Behind each large joint of a coffee-serving robot arm lie a drive board and its wires, and this cover keeps splashes out to IP54, lets the board's red lamps show, and comes off whenever a technician needs the board. It closes a 120 mm round housing cut off at 42° to the square section, on a 2 mm foam gasket 3.3 mm wide that wants squeezing by a third. The housing bends into a side branch there, so its rim lies 60 mm from the joint's axis at its furthest forward, 55 mm at the sides and only 44 mm at its furthest back. From the point where that cut crosses the joint's axis, two M3 pillars end 30.7 mm further back at 39.5 mm radius, 60° either side of where the rim lies furthest back; one M2.5 pillar points outward opposite, 35 mm forward, ending at 56 mm radius. Wires bulge to 39 mm behind that point; 1,200 a year.

At 1,200 a year a mould pays, and smoked polycarbonate lets the lamps through without a separate window while hiding the wiring. It also takes knocks.

I make a dome with a 2 mm wall. Its flank meets the housing flush and narrows towards the crown, so it leaves the mould freely. Only the side screw's hole and recess lie across the draw, and the mould needs a slide for them. The crown stands 45 mm behind the datum, which leaves about 4 mm over the wires.

The rim stops 1.35 mm from the housing's cut, so the 2 mm foam is squeezed by a third. Three screws hold it: two on the crown press it onto the foam, in tapered wells that sink their heads, and one from the side keeps the long flank in place, where the crown screws have little hold. Under each screw the plastic rests on a pillar, so tightening presses the wall and does not bend it. A drafted pad inside gives the side pillar its flat seat.

CAD program (CadQuery, mm):

```python
"""Large cap. The housing's cut crosses the joint's axis at z = -20; +z points forward, and the rim lies furthest back toward +x."""

import cadquery as cq
from math import atan2, cos, hypot, pi, radians, sin, tan

CAP_WALL = 2
SIDE_SEAT = 1.7
SIDE_RECESS = 5.3
GASKET = 1.35
HOUSING_FULLNESS = 6
BOARD = 1.6
ENCODER_RING = 4
AIR_GAP = 0.5
RING_ROOM = 0.5
BOARD_GAP = 3
CAP_ANGLES = (60, 300)
CLEARANCE = {2.5: 2.9, 3: 3.4}


class Large:
    """Base, shoulder and elbow joint. z runs along the motor toward the output, x along the branch."""
    r, front, side = 60, 70, 70
    cut, slope = -20, 42
    cap_r, cap_end, cap_edge, cap_fullness = 54, -65, 21, 3
    cap_screw_z = 15
    screw = 3
    side_pillar = 10
    barrel_r, end_wall = 46, 3
    brake_back = -13.5
    pillar_r, cap_pillar = 39.5, 18


s = Large
s.side_pad = s.barrel_r + s.side_pillar
s.motor_ring = s.brake_back - RING_ROOM - ENCODER_RING
s.reader = s.motor_ring - AIR_GAP - BOARD
s.output_ring = s.reader - AIR_GAP - ENCODER_RING
s.end_plate = s.output_ring - RING_ROOM
s.board_z = s.end_plate - s.end_wall - BOARD_GAP
s.board_top = s.board_z - BOARD
s.cap_seat = s.board_top - s.cap_pillar


def polar(r, angle):
    return r * cos(radians(angle)), r * sin(radians(angle))


STATIONS = [15 * k for k in range(24)]


def hoop(points):
    """A smooth closed section through one point at each station."""
    p = [cq.Vector(*q) for q in points] * 2
    way = lambda i: (p[i + 1] - p[i - 1]) * (8 / 12) - (p[i + 2] - p[i - 2]) * (1 / 12)
    return cq.Wire.assembleEdges([
        cq.Edge.makeSpline(p[i:i + 9], tangents=[way(i), way(i + 8)], parameters=list(range(9)), scale=False)
        for i in (0, 8, 16)
    ])


def bend_span(s, turn, fullness):
    """Middle and half length of a bend's oval section, measured from the corner where its end planes meet."""
    reach = lambda a, b, n: ((cos(turn) / a) ** n + (sin(turn) / b) ** n) ** (-1 / n)
    near, far = reach(s.side - s.r, s.front - s.r, 2), reach(s.side + s.r, s.front + s.r, fullness)
    return (far + near) / 2, (far - near) / 2


def cap_plane(s):
    a = radians(s.slope)
    return cq.Plane(origin=(0, 0, s.cut), xDir=(cos(a), 0, -sin(a)), normal=(sin(a), 0, cos(a)))


def rim_point(s, angle):
    """Where the cap's plane leaves the housing's skin."""
    low, high = 0, 1.1 * s.r
    while high - low > 1e-5:
        r = (low + high) / 2
        x, y = polar(r, angle)
        z = s.cut - x * tan(radians(s.slope))
        middle, half = bend_span(s, atan2(s.front - z, s.side - x), HOUSING_FULLNESS)
        inside = hypot((hypot(s.front - z, s.side - x) - middle) / half, y / s.r) < 1
        low, high = (r, high) if inside else (low, r)
    return x, y, z


def between(keys, rows, key):
    i = next((i for i, k in enumerate(keys) if k > key), len(keys) - 1)
    return [a + (b - a) * (key - keys[i - 1]) / (keys[i] - keys[i - 1]) for a, b in zip(rows[i - 1], rows[i])]


def cap_profile(s, wall=0):
    """(r, z) from the cap's tip along its drafted flank and over its crown."""
    start, knee = s.cut + s.r * tan(radians(s.slope)) + 4, s.cap_end + s.cap_edge
    line = [(s.r + (s.cap_r - s.r) * (f + f * f) / 2, start + (knee - start) * f) for f in (k / 100 for k in range(100))]
    lean = 1.5 * (s.r - s.cap_r) / (start - knee)
    for turn in (pi / 2 * (k / 400) ** 1.5 for k in range(400)):
        rise = s.cap_edge * sin(turn) ** (2 / s.cap_fullness)
        line.append(((s.cap_r - lean * rise) * cos(turn) ** (2 / s.cap_fullness), knee - rise))
    steps = [(b[0] - a[0], b[1] - a[1]) for a, b in zip(line, line[1:])]
    return [(r + wall * dz / hypot(dr, dz), z - wall * dr / hypot(dr, dz)) for (r, z), (dr, dz) in zip(line, steps) if r > 6]


def cap_radius(s, z):
    line = cap_profile(s)
    return between([-p[1] for p in line], line, -z)[0]


def cap_swell(s, angle):
    """The factor that brings the cap's flank flush with the housing's rim."""
    x, y, z = rim_point(s, angle)
    return hypot(x, y) / cap_radius(s, z)


def dome(s, wall=0):
    line, swell = cap_profile(s, wall), [cap_swell(s, a) for a in STATIONS]
    run = [0]
    for a, b in zip(line, line[1:]):
        run.append(run[-1] + hypot(b[0] - a[0], b[1] - a[1]))
    rows = [between(run, line, run[-1] * k / 20) for k in range(21)]
    sections = [hoop([(*polar(r * f, a), z) for a, f in zip(STATIONS, swell)]) for r, z in rows]
    return cq.Workplane(obj=cq.Solid.makeLoft(sections))


def cap_wells(s, wall=0):
    """The recesses for the two crown screws; with wall, the bosses round them."""
    r, z = s.screw + 0.2 + 0.7 * wall, s.cap_seat - CAP_WALL + wall
    return cq.Workplane().newObject([
        cq.Solid.makeCone(r, r + 0.4, 20, cq.Vector(*polar(s.pillar_r, a), z), cq.Vector(0, 0, -1))
        for a in CAP_ANGLES
    ])


def cap_room(s):
    """The inside, less the crown bosses and the drafted pad that lies on the side pillar."""
    pad = (
        cq.Workplane(origin=(-s.side_pad - 3.5 / 90 - 4, 0, s.cap_screw_z + 3.5))
        .rect(8, 2 * 3.5)
        .workplane(offset=-35.5)
        .center(35.5 / 90, 0)
        .rect(8, 2 * 4.2)
        .loft()
    )
    return dome(s, CAP_WALL).cut(cap_wells(s, CAP_WALL)).cut(pad)


housing_side = cq.Workplane(cap_plane(s)).workplane(offset=-GASKET).rect(300, 300).extrude(150)
crown_holes = (
    cq.Workplane(origin=(0, 0, s.cap_seat))
    .pushPoints([polar(s.pillar_r, a) for a in CAP_ANGLES])
    .circle(CLEARANCE[s.screw] / 2)
    .extrude(-CAP_WALL)
)
side_screw_place = cq.Workplane("YZ", origin=(-s.side_pad - SIDE_SEAT, 0, s.cap_screw_z))

cap = (
    dome(s)
    .cut(cap_room(s))
    .cut(housing_side)
    .cut(cap_wells(s))
    .cut(crown_holes)
    .cut(side_screw_place.circle(CLEARANCE[2.5] / 2).extrude(2 * SIDE_SEAT))
    .cut(side_screw_place.circle(SIDE_RECESS / 2).extrude(-CAP_WALL))
)

result = cap
```
